Two 22 mm control devices, a power selector and an emergency stop, go on the side wall of a wet bench machine. Your plate carries them and closes the wall's window.

Measured from the window's centre, the window is 132 × 52 with corners of radius 8, and four M3 threads lie on 145 × 62. A foam gasket goes between. The selector has a round legend of 45, the stop one of 60. Each has a barrel for a 22.3 hole, with a locating lug at the top that needs a notch 3.2 wide, reaching 13 from the hole's centre. Behind, their contacts are up to 30 wide and 40 high and must pass through the window. The devices accept panels up to 5 thick. A socket's flange begins 92 to the right.

The stop is pushed with 40 N. Water and slurry splash the wall. 120 a year.

I use 1.5 mm 304 stainless, laser-cut: it stands the splashes without paint, and the one cut also makes the notched holes. Face and edges are brushed.

The plate is 155 × 72, so it overlaps the window by 11.5 at the ends and 10 above and below. That gives the gasket a continuous band, with the four 3.4 screw holes in it. It ends 14.5 short of the socket.

The two holes sit 42 either side of the centre. This leaves 31.5 between the legends, so a hand that strikes the stop does not catch the selector, and still keeps the 60 legend 5.5 inside the plate's edge. The contacts end 57 from the centre, within the window's 66, so the plate can be fitted with its switches already mounted. The notches stop the switches from turning when they are worked.

CAD program (FreeCAD, mm):

```python
"""Switch plate."""

import math

import FreeCAD as App
import Part
from FreeCAD import Vector

SHEET = 1.5
SWITCH_PLATE = (155, 72)
SWITCH_SCREWS = (145, 62)
SELECTOR_X, STOP_X, SWITCH_HOLE = -42, 42, 22.3
CLEAR = {3: 3.4, 4: 4.5, 5: 5.5, 6: 6.6, 8: 9}

length, width = SWITCH_PLATE
plate = Part.makeBox(length, width, SHEET, Vector(-length / 2, -width / 2, 0))
corners = [e for e in plate.Edges if abs(e.Length - SHEET) < 1e-6]
plate = plate.makeFillet(4, corners)

holes = []
for x in (-SWITCH_SCREWS[0] / 2, SWITCH_SCREWS[0] / 2):
    for y in (-SWITCH_SCREWS[1] / 2, SWITCH_SCREWS[1] / 2):
        holes.append(Part.makeCylinder(CLEAR[3] / 2, SHEET, Vector(x, y, 0)))

# IEC 60947-5-1 D22, with its notch
radius = SWITCH_HOLE / 2
notch = 3.2 / 2
notch_y = math.sqrt(radius**2 - notch**2)
for x in (SELECTOR_X, STOP_X):
    left = Vector(x - notch, notch_y, 0)
    right = Vector(x + notch, notch_y, 0)
    arc = Part.Arc(left, Vector(x, -radius, 0), right).toShape()
    sides = Part.makePolygon([right, Vector(x + notch, 13, 0), Vector(x - notch, 13, 0), left])
    outline = Part.Wire([arc] + sides.Edges)
    holes.append(Part.Face(outline).extrude(Vector(0, 0, SHEET)))

result = plate.cut(holes)
Part.show(result)
```
